A robot stands on a welded steel pedestal with four corner legs. Design the leg. Heights are from its lower end.

- Stands on a 15 mm foot plate, which has a 16 mm hole under the middle of the leg; a 20 mm top plate lies on its upper end, at 615 mm. Both are welded on.
- Two neighbouring sides each take two horizontal rails of 140 mm square tube, welded end-on and centred on the leg at 155 and 545 mm.
- The other two sides each take a 12 mm gusset, 170 mm high, from the foot plate.
- Carries up to 15 kN along its length. In an emergency stop it also takes 20 kN sideways, once.
- Indoors, in dust; it will be painted.
- 1,200 a year.

A square tube gives four flat sides for rails and gussets, and needs only two straight cuts. S235 welds without preheating. At 150 mm the tube is 10 mm wider than the rails. Its rounded corners fall away by about 4 mm under the rails' edges, so the welder fills a small gap there.

With an 8 mm wall the section is about 4,400 mm², and 15 kN gives 3.4 MPa. Between the rails 250 mm of leg stands free. If the rails hold both ends, 20 kN sideways bends it with 20 kN × 125 mm = 2.5 kN m, or about 13 MPa. Strength is therefore no concern.

The length is 615 mm, cut square, so that both plates lie flat for welding. The leg needs no holes: hot air leaves through the one in the foot plate while the tube is welded shut.

The part in build123d (millimetres):

```python
"""Pedestal leg."""

from build123d import *

PEDESTAL_H = 650
LEG = 150
TUBE_WALL = 8
TOP_PLATE = 20
FOOT_T = 15


def outline(points):
    """A polygon of (x, y[, corner radius]) points."""
    turn = sum(a[0] * b[1] - a[1] * b[0] for a, b in zip(points, [*points[1:], points[0]]))
    with BuildSketch() as sketch:
        Polygon(*[p[:2] for p in points][::1 if turn > 0 else -1], align=None)
        for p in points:
            if len(p) > 2:
                fillet(sketch.vertices().sort_by_distance((p[0], p[1], 0))[0], p[2])
    return sketch.sketch.face()


def drill(*groups):
    for h in groups:
        steps = [s for s in (h.counterbore, h.thread and (h.thread, h.thread_depth), (h.d, h.depth)) if s]
        tops = [-0.5, *(deep for _, deep in steps)]
        profile = [(0, 0.5), *[p for (d, deep), top in zip(steps, tops) for p in ((d / 2, -top), (d / 2, -deep))], (0, -h.depth - (0 if h.reamed else 0.3 * h.d))]
        tool = Solid.revolve(Plane.XZ * outline(profile), 360, Axis.Z)
        add([h.plane * (Pos(*spot) * tool) for spot in h.spots], mode=Mode.SUBTRACT)


LEG_L = PEDESTAL_H - TOP_PLATE - FOOT_T


def box_tube(size, length, *holes):
    with BuildPart() as tube:
        with BuildSketch():
            RectangleRounded(size, size, 2 * TUBE_WALL)
            RectangleRounded(size - 2 * TUBE_WALL, size - 2 * TUBE_WALL, TUBE_WALL, mode=Mode.SUBTRACT)
        extrude(amount=length)
        drill(*holes)
    return tube.part


result = box_tube(LEG, LEG_L)
```
